- Locks the foot of a removable side door on an outdoor robot. Distances run inward from the door's inside face and down from the underside of a ledge.
- Door: 1.9 mm aluminium sheet, 294 mm wide, hanging past the ledge.
- Ledge: horizontal, with two M6 threads 13 mm inward, 85 mm to each side of the door's middle. Screws come from below.
- The door is pressed flush by hand before the screws are tightened, and its depth may vary by 1.5 mm either way.
- Deck edge: 24 mm inward, its top 4.8 mm below the ledge's underside. Door and ledge together may stand up to 3 mm further in or out over the deck.
- Backing bar for the door's lower edge: its top is 23 mm down.
- The seal pushes outward; allow 100 N at the foot.
- Rain and splashes reach it.
- 200 a year.

A vertical door has to be held by screws that point upward, so the part is an angle. One leg lies under the ledge and the other on the door.

The horizontal leg is 22 mm, which keeps 2 mm from the deck's edge when all stands in its nominal place. With door and ledge 3 mm further in, and the door itself 1.5 mm deep, the leg reaches 2.5 mm over the deck, but passes 2.9 mm above it. The screw heads hang lower, and end 18 mm inward, short of the deck. Its two slots are 10 x 6.6 mm and run in and out. An M6 screw can move 2 mm each way in them, so the door is set flush first and then locked. The slots start 8 mm from the door, clear of the bend, and leave 4 mm of metal at the free edge.

Friction under the heads holds the door. Two M6 screws at about 5 kN each, at a friction of 0.15, resist 1.5 kN against the 100 N asked.

The vertical leg is 20 mm, so it ends 3 mm above the backing bar and gives room for spot welds. The angle is 200 mm long, in 1.9 mm 5052 like the door's sheet, laser-cut with one bend, and coated together with the door.

CAD program (CadQuery, mm):

```python
"""Door catch. Lies under the ledge, where two screws from below lock the door while it is pressed flush.
x runs along the door and y up, both from the door's middle; z points outward from its inside face. The ledge's underside is at y = -44.4"""

import cadquery as cq

THIN = 1.9
MEDIUM = 2.28
THICK = 3.04
BEND_R = {THIN: 2, MEDIUM: 3, THICK: 4}
CLEAR = {3: 3.4, 4: 4.5, 5: 5.5, 6: 6.6, 8: 9, 12: 13}
SILL_Z = 400
DOOR_Z = 442.5
DOOR_SILL = SILL_Z - DOOR_Z
HOOK_L = 200
CATCH_LEG, CATCH_DROP, CATCH_SLOT, DOOR_SCREW_U, DOOR_SCREW_IN = 22, 20, 10, 85, 13


def angle_strip(top, leg, drop, length, t):
    """An angle along x that hangs behind z = 0: its leg lies under y = top and points to -z."""
    r = BEND_R.get(t, t)
    return (
        cq.Workplane("YZ")
        .polyline([
            (top, -leg), (top, 0), (top - drop, 0),
            (top - drop, -t), (top - t, -t), (top - t, -leg),
        ])
        .close()
        .extrude(length / 2, both=True)
        .edges("|X and >Y and >Z")
        .fillet(r + t)
        .edges("|X")
        .edges(cq.selectors.NearestToPointSelector((0, top - t, -t)))
        .fillet(r)
    )


top = DOOR_SILL - THIN
slots = (
    cq.Workplane("XZ", origin=(0, top, 0))
    .pushPoints([(-DOOR_SCREW_U, -DOOR_SCREW_IN), (DOOR_SCREW_U, -DOOR_SCREW_IN)])
    .slot2D(CATCH_SLOT, CLEAR[6], 90)
    .extrude(THIN)
)
catch = angle_strip(top, CATCH_LEG, CATCH_DROP, HOOK_L, THIN).cut(slots)

result = catch
```
